Forty-two magnets need a ring behind them that leads their flux from pole to pole and ties them to the rotor of an outer-rotor motor. Heights are from the actuator's front face.

The magnets are 5 mm wide, 10 mm long and 1.2 mm thick, and lie from z = 9 to 19. Their outer faces, with the glue, fit a circle of 84.2 mm. The field in them is about 0.92 T. The ring also sits on the rotor disc's aluminium rim, 84.28 mm js7, which spans z = 17.5 to 20.8 and ends in a lip 86.4 mm across. Up to z = 19 the rim is cut into fingers, which stand between the magnets. The ring is pressed on with retaining compound, good to 150 °C.

Round it all stands the housing, with a bore of 87.6 mm; the rotor must turn freely inside. Speed is 3,510 rpm and peak torque 2.55 N m. It must stay tight on the rim at -20 °C. The air is dry, but bare steel would rust in store. Quantity: 2,000 a year.

Flux needs iron, and mild steel S235 carries it well and turns easily from tube. Laminations are not needed, because the ring turns with its magnets.

Half of each magnet's flux passes along the ring: 0.92 × 2.5 / 1.4 = 1.6 T in a wall of 1.4 mm, below saturation. That makes the ring 87 mm across and leaves 0.3 mm to the housing. A thicker wall would soon use up this room.

The bore is 84.2 mm, which gives 0.08 mm of grip on the rim. With js7 on both parts at least 0.045 mm remains. Cooling by 40 °C takes another 0.039 mm, as aluminium shrinks more than steel, so the fit is still just tight, with 0.006 mm left. That grip alone doesn't carry the peak torque: it presses with 0.5 MPa at most on some 480 mm² of rim and fingers, which holds 1.5 N m at a friction of 0.15. The retaining compound carries the 2.55 N m: 61 N at the bore, or 0.13 MPa of shear, where it bears several MPa.

The ring is 11.8 mm long: it covers the magnets and runs on over the rim to its lip. The bore is chamfered where it goes over the rim. Nickel plating keeps off rust.

CAD program (CadQuery, mm):

```python
"""Rotor yoke."""

import cadquery as cq

LEAD_IN = 0.3
BREAK = 0.2
STATOR_D = 81
STACK_Z = 9
AIR_GAP = 0.4
MAGNET_T = 1.2
YOKE_ID = STATOR_D + 2 * (AIR_GAP + MAGNET_T)
YOKE_D = 87
YOKE_TOP = 20.8

yoke = (
    cq.Workplane("XY", origin=(0, 0, STACK_Z))
    .circle(YOKE_D / 2)
    .circle(YOKE_ID / 2)
    .extrude(YOKE_TOP - STACK_Z)
    .faces(">Z")
    .edges()
    .chamfer(BREAK)
    .faces("<Z")
    .edges(cq.selectors.RadiusNthSelector(-1))
    .chamfer(LEAD_IN)
)

result = yoke
```
